An injection press may close only when the robot's arm is clear of the mould. An inductive switch on the carriage watches for a target on the arm, and this part is that target.

Heights are from the arm profile's lower end, depths from its back face.

- The switch must stay made over the top 80 mm of the stroke. Over that range its middle passes from 53 to 133 mm high.
- Its sensing face stands 4.5 mm off the arm's side and spans 12 to 29 mm behind the back. It wants a gap of about 2.5 mm.
- The arm's side has M4 threads at 73 and 119 mm, 5.5 mm in front of the back face.
- A belt clamp covers the side up to 52 mm high.
- The two arms are mirror images. 800 a year in total.

A flat plate is enough, since the arm's own side sets its distance. At 2 mm thick it leaves 4.5 - 2 = 2.5 mm to the switch. It has to be steel for the switch to see it well, so it is laser cut from DC01 and zinc plated.

The blade stands 26 mm out behind the arm and covers most of the sensing face. It runs from 44 to 134 mm high, which keeps the switch made from the top of the stroke to about 80 mm below it.

The mounting strip reaches 11 mm onto the arm's side, with two 4.5 mm holes. It begins only at 58 mm, above the belt clamp. Below that the blade goes on alone, 1 mm behind the arm's back. With no bends and plain holes, the plate can be turned over for the other arm.

The model, in FreeCAD:

```python
"""Up flag."""

import FreeCAD as App
import Part
from FreeCAD import Vector

BOTH = (-1, 1)
CLEAR = {3: 3.4, 4: 4.5, 5: 5.5, 6: 6.6, 8: 9, 12: 13.5, 16: 18}
GAUGE = 2
ARM_D = 55
ARM_BOSS = 11
ARM_SCREWS = [(a * 23.5, b * 22) for a in BOTH for b in BOTH]
UP_FLAG_Z, UP_FLAG_REACH, UP_FLAG_SCREWS = (391, 405, 481), 26, (420, 466)  # keeps the vertical switch made over the top 80 of the stroke


def make_up_flag():
    """Lies on the arm's side and stands out behind it; turned over, it serves the other arm.

    y runs rearward from the arm's back face. z runs up from 347 below the arm's lower end, so z = 391 is 44 high.
    """
    (low, step, high), foot = UP_FLAG_Z, -ARM_BOSS
    corners = [(1, low), (UP_FLAG_REACH, low), (UP_FLAG_REACH, high), (foot, high), (foot, step), (1, step)]
    points = [Vector(-GAUGE / 2, y, z) for y, z in corners]
    flag = Part.Face(Part.makePolygon(points + points[:1])).extrude(Vector(GAUGE, 0, 0))
    flag = flag.makeFillet(2, [e for e in flag.Edges if e.BoundBox.XLength > GAUGE / 2])
    y = ARM_SCREWS[-1][1] - ARM_D / 2
    for z in UP_FLAG_SCREWS:
        flag = flag.cut(Part.makeCylinder(CLEAR[4] / 2, GAUGE + 2, Vector(-GAUGE / 2 - 1, y, z), Vector(1, 0, 0)))
    return flag


result = make_up_flag()
Part.show(result)
```
